Guards the wires that pass through the middle of a hollow robot joint. Distances run backward from the joint's output face.

- It is fixed in the output's bore, Ø12.05, from 3 mm in front of the face to 11.5 behind, and turns with it at up to 180°/s.
- From 32 to 111 mm it passes through the motor shaft's bore, Ø13, which turns at 3,000 rpm.
- A rubber lip for a 12 mm shaft, turning with the motor, rubs on it at 29 to 32 mm. The lip is Ø11.7 before fitting, and the tube is pushed through it from behind.
- It carries an encoder ring, bore Ø12.05, at 111.5 to 114 mm.
- Its tail runs in a plastic bush, bore Ø12.06, from 114.8 mm on. The circuit board's outer face lies at 117.6 mm.
- Inside lies a wire bundle of Ø5, threaded with its crimped contacts on.
- 200 a year.

Seal, encoder ring, bush and output all want the same 12 mm outside, so a straight length of drawn tube does the whole job, and only its front end is turned. Ordinary tube may be 0.1 mm over size, too thick for the bores of 12.05 mm, so it is ordered to measure 11.95 to 12.00 mm outside when polished.

The wall is 0.5 mm. That leaves an 11 mm bore, in which the crimped contacts pass beside the Ø5 bundle. Outside, 0.5 mm remains all round to the spinning shaft. Supported at both ends, the tube carries no load but the friction of seal and bush.

The length is 120.6 mm: from the front of the output's bore to the board's outer face. The tail thus lies 2.8 mm deep in its bush, which keeps the encoder ring centred.

The seal rubs at 3.14 x 0.012 m x 50 turns a second = 1.9 m/s. I choose stainless steel, which needs no plating that the lip could wear through. The outside is polished for the seal, and the inside and ends for the wires. The tube is bonded into the output.

A square front end would be 0.3 mm wider than the seal's lip of 11.7 mm, and could cut it on its way through. The outer edge of the front end therefore has a chamfer, 0.2 mm deep and 0.5 mm long, which brings it down to 11.6 mm and leaves 0.3 mm of wall. It is polished with the outside, so that neither of its edges is sharp.

CAD program (build123d, mm):

```python
"""Shoulder harness tube. The joint's output face lies at z = 47, and the tail points toward -z."""

from typing import NamedTuple
from build123d import *

class Drive(NamedTuple):
    """The inside of one size of joint cartridge; its z runs toward the output, from the face that sits on the link."""
    name: str
    gear_d: float  # the gear unit's fixed ring: diameter, height, screw circle, screws
    gear_h: float
    bolt_circle: float
    bolt: float
    bolt_l: float
    output_d: float  # its output ring: diameter, height of the face, screw circle, screws
    output_z: float
    output_circle: float
    output_screw: float
    spline_d: float  # the flexible cup: diameter, and the height of its floor
    cup_z: float
    sleeve_d: float  # pilot in the link, and the depth of the link's rim
    rim: float
    stator_d: float
    stator_bore: float
    stator_l: float
    board_d: float
    lead_d: float  # each of the motor's three leads, and how far from the axis and from each other they meet the board
    lead_r: float
    lead_pitch: float
    rated: float  # N m at the joint
    peak: float
    brake: float  # N m at the motor


LARGE = Drive("Large", 80, 20, 73, 4, 35, 58, 35, 46, 5, 51, 24.5, 65, 10, 60, 38, 30, 63, 2.1, 27.3, 9, 52, 107, 0.8)  # size 20, J3
SHOULDER = LARGE._replace(name="Shoulder", gear_d=85, gear_h=15, bolt_circle=75, bolt_l=30, output_z=47, spline_d=62, cup_z=35.5, stator_l=42, rated=80)  # size 25, J1 and J2
REAR_WALL = 7
HARNESS_TUBE = 12
HARNESS_WALL = 0.5
LEAD_IN = (0.2, 0.5)  # chamfer on the front end, which goes through the seal's lip of 11.7: depth, length
PILOT_H = 3
BRAKE_L = 10
SPACER_L = 8
PCB_T = 1.6
UP = (Align.CENTER, Align.CENTER, Align.MIN)


def rod(d, z0, z1, at=(0, 0), mode=Mode.ADD):
    with Locations((*at, z0)):
        Cylinder(d / 2, z1 - z0, align=UP, mode=mode)


def rear(drive):
    """z of the housing's rear face."""
    return -(drive.stator_l + 2 + REAR_WALL)


def board_z(drive):
    return rear(drive) - BRAKE_L - SPACER_L


def harness_tube_span(drive):
    return board_z(drive) - PCB_T, drive.output_z + PILOT_H


drive = SHOULDER
tail, front = harness_tube_span(drive)

with BuildPart() as part:
    rod(HARNESS_TUBE, tail, front - LEAD_IN[1])
    with Locations((0, 0, front - LEAD_IN[1])):
        Cone(HARNESS_TUBE / 2, HARNESS_TUBE / 2 - LEAD_IN[0], LEAD_IN[1], align=UP)
    rod(HARNESS_TUBE - 2 * HARNESS_WALL, tail, front, mode=Mode.SUBTRACT)

result = part.part
```
